- Holds two thin motor leads where they enter the tilting hand of a robot, so that their winding and unwinding never pulls on the plugs.
- Datum: the hinge axis (y, negative outward), with z upward in the hand.
- It is fixed inside the hand, in a cast bore of 60 mm round the hinge axis. Screws can come through the wall above, from a seat at z = 39, between y = -37 and -54; a bonded seal 1 mm thick goes under each head.
- The leads must be tied at y = -94, just under z = 12.
- On the way lies a fixed, hollow pivot: 42 mm bore, from y = -59 to -81. The hand turns 115° each way round it without contact.
- The motor's sockets end at y = -26; their plugs stand outward from there, up to z = 9. A cover closes the far end at y = -103.
- Pull of the leads: up to 20 N.
- 600 a year; closed room, constant motion.

The tie point lies beyond a fixed tube, so the part is a finger that reaches through the tube and turns inside it. Its side view is an L, which a laser cuts in one pass from 15.88 mm 6061-T6 plate. Drilling, tapping and tumbling follow.

The foot is 21 mm long and rises to z = 28.9. At that height both edges of its 15.88 mm width meet the 60 mm bore, so it cannot rock. Two M3 screws, 9 mm apart, pull it up against the wall.

The finger is 5 mm thick, from z = 12 to 17. Its outer corners lie 18.8 mm from the hinge axis, 2.2 mm inside the pivot's bore, and the leads have the space below.

Near the tip is a 6 mm eye. The tie goes through it and round the last 6 mm of metal, so it cannot slide off. With 20 N at the tie, the root sees 760 / (15.88 × 5² / 6) = 11 MPa.

The model, in build123d:

```python
"""Hand bracket."""

import math
from dataclasses import dataclass, replace
from build123d import *

WAYS = {"+X": (1, 0, 0), "-X": (-1, 0, 0), "+Y": (0, 1, 0), "-Y": (0, -1, 0), "+Z": (0, 0, 1), "-Z": (0, 0, -1)}
PITCH = {3: 0.5, 4: 0.7, 5: 0.8, 6: 1, 8: 1.25, 10: 1.5, 12: 1.75}  # ISO 261, coarse
CLEARANCE = {3: 3.4, 4: 4.5, 5: 5.5, 6: 6.6, 8: 9, 10: 11, 12: 13.5}  # ISO 273, medium
CAP_HEAD = {3: (5.5, 2.5), 4: (7, 3), 5: (8.5, 4), 6: (10, 5), 8: (13, 6), 10: (16, 8), 12: (18, 10)}  # ISO 4762: head, key
BONDED_SEAL = (3.6, 7.5, 1)  # bore, diameter, thickness: under the M3 screws that pass an outer wall
WASHER = {4: (4.3, 8, 1), 5: (5.3, 10, 1), 8: (8.4, 16, 1.6), 10: (10.5, 20, 2)}  # bore, diameter, thickness; this bracket's screws have none
LARGE_DRILL = 13  # above it, drills come in half millimetres
REAMER_SHORT = 1  # of the drill's cone
HOME = Location()


def spot(way, x=0, y=0, z=0):
    """A place on a face that looks that way."""
    return Location(Plane((x, y, z), x_dir=WAYS["+Y" if "X" in way else "+X"], z_dir=WAYS[way]))


def spots(way, level, points):
    """Places on one face; the points are its other two coordinates, in the order x, y, z."""
    k = "XYZ".index(way[1])
    return [spot(way, *p[:k], level, *p[k:]) for p in points]


@dataclass(frozen=True)
class Seat:
    """A round machined face or bore: its floor lies at `at`, and it is clear for `height` above."""
    name: str
    at: Location
    d: float
    height: float
    lead: float = 0  # lead-in chamfer of a bore that fits, H7


@dataclass(frozen=True)
class Flat:
    """An oblong machined face."""
    name: str
    at: Location
    length: float
    width: float
    height: float
    corner: float = 10  # radius that the end mill leaves


@dataclass(frozen=True)
class Holes:
    """Drilled holes, with a thread, or with a spot face or counterbore `sink` high above their mouths."""
    name: str
    at: list
    d: float
    depth: float
    thread: float = 0
    pitch: float = 0
    thread_depth: float = 0
    sink_d: float = 0
    sink: float = 0
    point: float = 140  # of the drill
    reamed: bool = False  # H7

    def drilled(self):
        """The drill leaves stock for a reamer."""
        return round(self.d - (0.5 if self.d > LARGE_DRILL else 0.2), 1) if self.reamed else self.d

    def tip(self):
        return self.drilled() / 2 / math.tan(math.radians(self.point / 2))

    def threads(self):
        return [{"male": False, "d": self.thread, "pitch": self.pitch, "from": tuple(p.position), "to": tuple((p * Pos(Z=-self.thread_depth)).position)} for p in self.at]


def tapped_holes(name, at, size, depth, pitch=None, **sink):
    pitch = pitch or PITCH[size]
    return Holes(name, at, round(size - pitch + 0.01, 1), depth + math.ceil(2.5 * pitch), size, pitch, depth, **sink)


@dataclass(frozen=True)
class Screws:
    """Socket screws whose heads bear at `at`, in the frame of their body, and which clamp `grip`, their washers included."""
    name: str
    body: str
    size: int
    length: int
    grip: float
    at: list
    finish: str = "zinc steel"
    washer: bool = False

    def seats(self):
        return [p * Pos(Z=-WASHER[self.size][2]) for p in self.at] if self.washer else self.at

    def clear(self, place=HOME, sink=0, sink_d=0, behind=False):
        mouths = [p * spot("-Z", z=-self.grip) for p in self.at] if behind else self.seats()
        bearing = WASHER[self.size][1] if self.washer else CAP_HEAD[self.size][0]
        return Holes(self.name, [place.inverse() * p for p in mouths], CLEARANCE[self.size], self.grip + 1, sink_d=sink_d or bearing + 2, sink=sink)

    def under_seals(self):
        return replace(self, grip=self.grip - BONDED_SEAL[2], at=[p * Pos(Z=-BONDED_SEAL[2]) for p in self.at])

    def tapped(self, place=HOME, depth=0, **sink):
        depth = depth or math.ceil(self.length - self.grip + 1.6 * PITCH[self.size])
        return tapped_holes(self.name, [place.inverse() * p * Pos(Z=-self.grip) for p in self.at], self.size, depth, **sink)


FINGER_THICK, FINGER_Y, FINGER_Z = 15.88, (-35, -56, -97), (12, 17, 28.9)  # the finger reaches through the fixed pivot, and holds the motor's leads
FINGER_TIE_Y, FINGER_EYE = -94, 6  # their tie goes through an eye, and round the bridge at its tip
HAND_BRACKET_SCREWS = Screws("Hand bracket screw", "hand", 3, 20, 40 - FINGER_Z[2], spots("+Z", 40, [(0, -41), (0, -50)]))
CUT = Mode.SUBTRACT


def turned(points, at=HOME, mode=Mode.ADD, blends=()):
    """Revolves (diameter, z) points about the z of `at`; blends are (point, radius)."""
    with BuildSketch(Plane(at * Rot(X=90))) as section:
        Polygon(*[(d / 2, z) for d, z in points], align=None)
        for (d, z), radius in blends:
            fillet(section.vertices().sort_by_distance((d / 2, z, 0))[0], radius)
    revolve(section.sketch, Axis(at), mode=mode)


def slab(at, size, z0, z1, corner, mode=Mode.ADD, taper=0):
    """A rounded rectangle about `at`, extruded from z0 to z1."""
    with BuildSketch(Plane(at).offset(z0)) as plan:
        RectangleRounded(*size, corner)
    extrude(plan.sketch, z1 - z0, taper=taper, mode=mode)


def machine(*features):
    """Cuts seats, flats and holes."""
    for f in features:
        if isinstance(f, Flat):
            slab(f.at, (f.length, f.width), 0, f.height, f.corner, CUT)
        elif isinstance(f, Seat):
            mouth = [(f.d, f.height - f.lead), (f.d + 2 * f.lead, f.height)] if f.lead else [(f.d, f.height)]
            turned([(0, 0), (f.d, 0), *mouth, (0, f.height)], f.at, CUT)
        else:
            top = [(0, f.sink), (f.sink_d, f.sink), (f.sink_d, 0)] if f.sink else [(0, 0)]
            d, depth = (f.thread, f.thread_depth) if f.thread else (f.d, f.depth - REAMER_SHORT)
            core = f.drilled() if f.d > LARGE_DRILL else f.d
            upper = [(d, 0), (d, -depth), (core, -depth)] if core < d else [(d, 0)]
            with BuildPart(mode=Mode.PRIVATE) as drill:
                turned([*top, *upper, (core, -f.depth), (0, -f.depth - f.tip())])
            with Locations(*f.at):
                add(drill.part, mode=CUT)


HAND_BRACKET_HOLES = [HAND_BRACKET_SCREWS.tapped(), Holes("Cable tie", [Pos(0, FINGER_TIE_Y + FINGER_EYE, FINGER_Z[1])], FINGER_EYE, FINGER_Z[1] - FINGER_Z[0] + 1)]


def hand_bracket_blank():
    (heel, toe, tip), (inner, outer, sole) = FINGER_Y, FINGER_Z
    with BuildSketch() as blank:
        Polygon((tip, inner), (heel, inner), (heel, sole), (toe, sole), (toe, outer), (tip, outer), align=None)
        fillet(blank.vertices(), 1.5)
    return blank.sketch


with BuildPart() as bracket:
    extrude(Plane.YZ * hand_bracket_blank(), FINGER_THICK / 2, both=True)
    machine(*HAND_BRACKET_HOLES)

result = bracket.part
```
